This part encloses a plug-in relay and is its handle. Depths from its front rim; (x, z) from the relay's axis.

- Base: 29.8 x 33.7 mm. Lugs 7.3 mm wide on its long sides reach x = ±15.55, catching at 46.2 mm.
- Plug-in push: on the contact plate's upper corners at 37.3 mm, the base's lower ones at 40.3 mm.
- Label plate: 29.3 x 33.1 x 1.5 mm, 1.8 mm studs at (-7, 0) and (7, -6). Windows: 6.4 x 1.8 mm over the flag, 4 mm square at (-5.6, -12.5) for the cover's lens. Tag slots at z = -12, from x = 2.6 to 13.5.
- Flag: 3.1 mm deep at (-7.4, 13.3), readable from the front.
- Test button: 3.1 mm stem at (4.5, 13.6), barbs 4.1 mm across, lever 3.1 mm wide toward +x, stroke 1.7 mm. A quarter turn may latch it only once the user enables that.
- Armature: spurs at (±13.7, 9.6), 9 mm deep, must lift under 1 mm.
- Body within 36 x 42 mm; IP40; V-0; -40 to +70 C.
- 500,000 a year.

The flag must be seen without opening the housing to dust, so the cover is clear polycarbonate. It is injection moulded with an even 1.2 mm wall, and measures 32.5 x 36.4 mm at the rear.

Two windows snap over the base's lugs; the walls spring out about 0.5 mm each. Shoulders in the inner corners pass the push to the contact plate and base, so the lugs do not carry it.

The roof lies 1.5 mm below the rim, which frames the label plate. A sleeve guides the button. Its end is a cam with a ramp that turns the lever back and a notch 0.25 mm deep that can latch it. As delivered, a 3.4 x 1.2 mm pip beside the lever bars the turn until the user cuts it off.

Two ribs run back from the roof about 0.5 mm above the armature's spurs, so a knock cannot throw it off its hinge.

The part in FreeCAD (millimetres):

```python
"""Cover."""

import math

import FreeCAD as App
import Part
from FreeCAD import Vector

DRAFT = 0.5
SLOPE = math.tan(math.radians(DRAFT))
PLAY = 0.1  # of what fits into a moulding
STUD_D = 1.8
WIDTH, HEIGHT, LENGTH, WALL = 32.5, 36.4, 50, 1.2
BEVEL, SKIRT_BEVEL, SKIRT_Y = 1.6, 0.9, 35.5
ROOF_Y, INNER_BEVEL = 1.5, 1.9
CATCH_Y = 46.3
CATCH_L = 3.2
CATCH_W = 7.7
PIP_AT, ROOF_RIB_AT, RIM_NOTCH_Z = (11.6, 16.1), (14.3, 10.7), -8.5
RECESS = [(2.4, 18.5), (0.6, 10.6, 2.6), (12, 10.6, 3), (17, 11.9), (17, 18.5)]
PLATE_X = 14.8
PLATE_Z = 16.7
PLATE_STUDS = [(-7, 0), (7, -6)]
LENS_AT = (-5.6, -12.5)
LENS = 2.5
SEAM_Y = 40.3
DECK_Y = 37.3
BUTTON_AT = (4.5, 13.6)
STEM_D = 3.1
SLEEVE_D = 5.3
SLEEVE_END = 6.5
BARB_W = 1.2
CREST, LATCHED = 1.6, 1.35  # stroke over the latch's crest, and in its notch
BUTTON = Vector(BUTTON_AT[0], 0, BUTTON_AT[1])
Y_AXIS = Vector(0, 1, 0)


def symmetric(half):
    """Points on the +x side, followed by their mirror images."""
    return half + [(-x, *rest) for x, *rest in reversed(half)]


def polygon(points):
    """A closed wire through the points."""
    return Part.makePolygon(points + points[:1])


def outline(corners, y):
    """A face at y from corners (x, z) or (x, z, radius)."""
    points = [Vector(c[0], y, c[1]) for c in corners]
    ends, edges = [], []
    for i, corner in enumerate(corners):
        at = start = end = points[i]
        if len(corner) == 3:
            radius = corner[2]
            before = (points[i - 1] - at).normalize()
            after = (points[(i + 1) % len(points)] - at).normalize()
            half = before.getAngle(after) / 2
            start = at + before * (radius / math.tan(half))
            end = at + after * (radius / math.tan(half))
            middle = at + (before + after).normalize() * (radius / math.sin(half) - radius)
            edges.append(Part.Arc(start, middle, end).toShape())
        ends.append((start, end))
    for i in range(len(ends)):
        edges.append(Part.LineSegment(ends[i - 1][1], ends[i][0]).toShape())
    return Part.Face(Part.Wire(Part.sortEdges(edges)[0]))


def frustum(start, end, size, end_size):
    """A block along y with flat drafted sides, from its half sizes (x, z) at both ends."""
    (x, z), (x2, z2) = size, end_size
    return Part.makeWedge(-x, start, -z, -z2, -x2, x, end, z, z2, x2)


def cover_block(start, end, inset, bevel):
    """The cover's drafted block from start to end, with bevelled corners."""
    sizes, diagonals = [], []
    for y in (start, end):
        total = inset + (LENGTH - y) * SLOPE
        x, z = WIDTH / 2 - total, HEIGHT / 2 - total
        diagonal = (x + z - bevel) / math.sqrt(2)
        sizes.append((x, z))
        diagonals.append((diagonal, diagonal))
    bevels = frustum(start, end, *diagonals).rotated(Vector(0, 0, 0), Y_AXIS, 45)
    return frustum(start, end, *sizes).common(bevels)


def plate_outline():
    x, z = PLATE_X, PLATE_Z
    return outline([(1 - x, z), (-x, z - 1), (-x, 1 - z), (1 - x, -z), (x - 1, -z), (x, 1 - z), (x, 10.3),
                    (12.1, 9.6, 4), (-0.7, 9.6, 3.7), (0.95, z)], ROOF_Y)


def roof_rib(x, z):
    start, length = ROOF_Y + WALL, 7.3
    a, b, inset = 2.2 / 2, WALL / 2, length * SLOPE
    return frustum(start, start + length, (a, b), (a - inset, b - inset)).translated(Vector(x, 0, z))


def sleeve_bore():
    bore, end = STEM_D / 2 + PLAY, SLEEVE_END + CREST
    mouth = Part.makeCone(bore + 0.15, bore, 0.15, BUTTON + Y_AXIS * ROOF_Y, Y_AXIS)
    shaft = Part.makeCylinder(bore, end - ROOF_Y - 0.15, BUTTON + Y_AXIS * (ROOF_Y + 0.15), Y_AXIS)
    return mouth.fuse(shaft)


def sleeve():
    """Guide of the button. Its end is a cam for the two barbs: a deep seat, a steep ramp that turns the lever back,
    and a notch a quarter turn on, which holds the latched button with about 20 N mm"""
    half, crest, notch = BARB_W / 2 + PLAY, SLEEVE_END + CREST, SLEEVE_END + LATCHED
    seat = Part.Face(polygon([Vector(half + 0.05, crest, 0), Vector(-2 * half, crest, 0),
                              Vector(-half, SLEEVE_END, 0), Vector(half, SLEEVE_END, 0)]))
    seat = seat.extrude(Vector(0, 0, SLEEVE_D))
    detent = Part.Face(polygon([Vector(-SLEEVE_D, y, z)
                                for z, y in symmetric([(half, notch), (half + crest - notch, crest)])]))
    detent = detent.extrude(Vector(2 * SLEEVE_D, 0, 0))
    length = crest - ROOF_Y - WALL
    guide = Part.makeCone(SLEEVE_D / 2, SLEEVE_D / 2 - length * SLOPE, length, Vector(0, ROOF_Y + WALL, 0), Y_AXIS)
    for angle in (0, 180):
        guide = guide.cut(seat.rotated(Vector(0, 0, 0), Y_AXIS, angle))
    return guide.cut(detent).translated(BUTTON)


cover = cover_block(0, SKIRT_Y, 0, BEVEL)
cover = cover.makeChamfer(0.2, [e for e in cover.Edges if e.BoundBox.YMax < 0.01])
cover = cover.fuse(cover_block(SKIRT_Y, LENGTH, 0, SKIRT_BEVEL)).removeSplitter()
cavity = cover_block(ROOF_Y + WALL, SEAM_Y - PLAY, WALL, INNER_BEVEL)
cavity = cavity.makeFillet(0.3, [e for e in cavity.Edges if e.BoundBox.YMax < ROOF_Y + WALL + 0.01])
cover = cover.cut(cavity)
# the inner bevels end in shoulders, over the contact plate and the base's rim, that push the relay into its socket
for shoulder, low_z in ((DECK_Y, 0), (SEAM_Y, -HEIGHT)):
    skirt = cover_block(shoulder - PLAY, LENGTH, WALL, 0.3)
    half = Part.makeBox(WIDTH, 2 * LENGTH, HEIGHT, Vector(-WIDTH / 2, 0, low_z))
    cover = cover.cut(skirt.common(half))
cover = cover.cut(plate_outline().extrude(Vector(0, -ROOF_Y, 0)))
cover = cover.cut(outline(RECESS, ROOF_Y).extrude(Vector(0, -ROOF_Y, 0)))
# notch in the rim, beside the tag slots
cover = cover.cut(Part.makeBox(2, 2, 9.4, Vector(PLATE_X, -1, RIM_NOTCH_Z - 9.4 / 2)))
lens = Part.makeBox(LENS, ROOF_Y - 0.2, LENS, Vector(LENS_AT[0] - LENS / 2, 0.2, LENS_AT[1] - LENS / 2))
cover = cover.fuse(lens)
# lock-out pip: cut off, it lets the button turn and latch
pip = Part.makeBox(3.4, 3, WALL, Vector(PIP_AT[0] - 3.4 / 2, ROOF_Y - 3, PIP_AT[1] - WALL / 2))
cover = cover.fuse(pip)
for x, z in symmetric([ROOF_RIB_AT]):  # ribs; their ends keep the armature on its hinge in a knock
    cover = cover.fuse(roof_rib(x, z))
cover = cover.fuse(sleeve()).removeSplitter()
cover = cover.cut(sleeve_bore())
for x, z in PLATE_STUDS:
    cover = cover.cut(Part.makeCylinder(STUD_D / 2 + PLAY, WALL, Vector(x, ROOF_Y, z), Y_AXIS))
# snap windows
cover = cover.cut(Part.makeBox(WIDTH, CATCH_L, CATCH_W, Vector(-WIDTH / 2, CATCH_Y - CATCH_L, -CATCH_W / 2)))

result = cover.removeSplitter()
Part.show(result)
```
